In this motor winding, coils of different phases cross at each end of the stator in two rings, one inside the other. A barrier is needed between the rings, at both ends: 10,000 a year.

- Distances are from the stack's end face. The coils cross from 9 to 17 mm.
- The outer ring of coils is in place first, its taped inner face at radius 32.45.
- The inner coils are then drawn in and pressed outward against the barrier, which must protect the first ring's tape.
- At most 0.4 mm of radius may be spent, and nothing may pass 22 mm from the stack.
- One phase lead crosses over the outer edge.
- 400 V inverter supply between phases, up to 130 °C, soaked in resin afterwards.

The barrier has to be thin, tough enough to be pushed against, and safe at 130 °C. PET film of 0.25 mm does that within the 0.4 mm allowed.

It is a strip 10 mm wide, cut on a steel-rule die and rolled hot to a ring of 32.2 mm inner radius. Rolled to shape, it lies against the outer coils without being held while the inner ones are formed.

The ring covers 358°. The ends leave a slit of about 1 mm and never overlap, so the thickness is the same all round. The tape on the coils still insulates at the slit.

Placed from 9 to 19 mm, it covers the whole crossing and stands 2 mm beyond the coil ends. That edge lengthens the path between phases and keeps the crossing lead off the coils.

The model, in CadQuery:

```python
"""Phase separator. Lies between the two tiers, and guards the first while the second is drawn in and formed.

z = 0 is one edge of the ring, which is the same either way round. The edge toward the stack lies 9 mm from the stack's end face."""

import cadquery as cq

SEPARATOR_R, SEPARATOR_T, SEPARATOR_PROUD = 32.2, 0.25, 2
COIL_CROSS = 9
COIL_END_L = 17

SEPARATOR_ARC, SEPARATOR_W = 358, COIL_END_L - COIL_CROSS + SEPARATOR_PROUD

result = (
    cq.Workplane("XZ")
    .moveTo(SEPARATOR_R, 0)
    .rect(SEPARATOR_T, SEPARATOR_W, centered=False)
    .revolve(SEPARATOR_ARC, (0, 0, 0), (0, 1, 0))
)
```
